- Keeps water out where a wheel leg is bolted under the plastic floor of an outdoor robot.
- Datum: axle line (x 0) and the robot's middle plane (y 0), in mm.
- Leg's flat top: about x ±30, y 112 to 182, with rounded edges.
- Gap between leg and floor: 2, set by metal bushes that carry all bolt load.
- Four bushes, 12 in diameter, at x ±19, y 122 and 146.
- One hollow spigot, 24 in diameter, at x 0, y 156; motor leads pass inside it.
- The floor is formed plastic, 3 thick and not quite flat. It must not be pressed hard.
- Rain, splashes and grit from below.
- Two per robot, 200 a year.

An uneven plastic floor calls for something soft that closes at low pressure. Closed-cell EPDM sponge does, and doesn't soak up water. It is cut flat from 3 mm sheet; the bushes let it be pressed by 1 mm, a third of its height, and no further.

The outline is 58 × 64 mm with 5 mm corners, which keeps the foam on the flat of the leg's top.

The bush holes are 11.5 mm for 12 mm bushes. The foam grips them, which seals each bolt and keeps gasket and bushes together while the leg is lifted into place. At least 4.25 mm of foam remains between these holes and the edge. The spigot's hole is 24.2 mm, so it slips on without dragging.

The model, in CadQuery:

```python
"""Leg gasket."""

import cadquery as cq

LEG_SCREWS, LEG_SPIGOT_Y, LEG_SPIGOT_D = [(x, y) for x in (-19, 19) for y in (122, 146)], 156, 24
GASKET_T = 3
GASKET_GRIP = 0.5
LEG_BUSH_D = 12
LEG_HALF = 31
LEG_INNER = 110
LEG_PAD = 178


def bore(d, low, high, at=((0, 0),)):
    return cq.Workplane("XY", origin=(0, 0, low)).pushPoints(at).circle(d / 2).extrude(high - low)


gasket = (
    cq.Workplane("XY", origin=(0, (LEG_INNER + LEG_PAD) / 2, 0))
    .rect(2 * LEG_HALF - 4, LEG_PAD - LEG_INNER - 4)
    .extrude(GASKET_T)
    .edges("|Z")
    .fillet(5)
    .cut(bore(LEG_BUSH_D - GASKET_GRIP, 0, GASKET_T, LEG_SCREWS))
    .cut(bore(LEG_SPIGOT_D + 0.2, 0, GASKET_T, [(0, LEG_SPIGOT_Y)]))
)

result = gasket
```
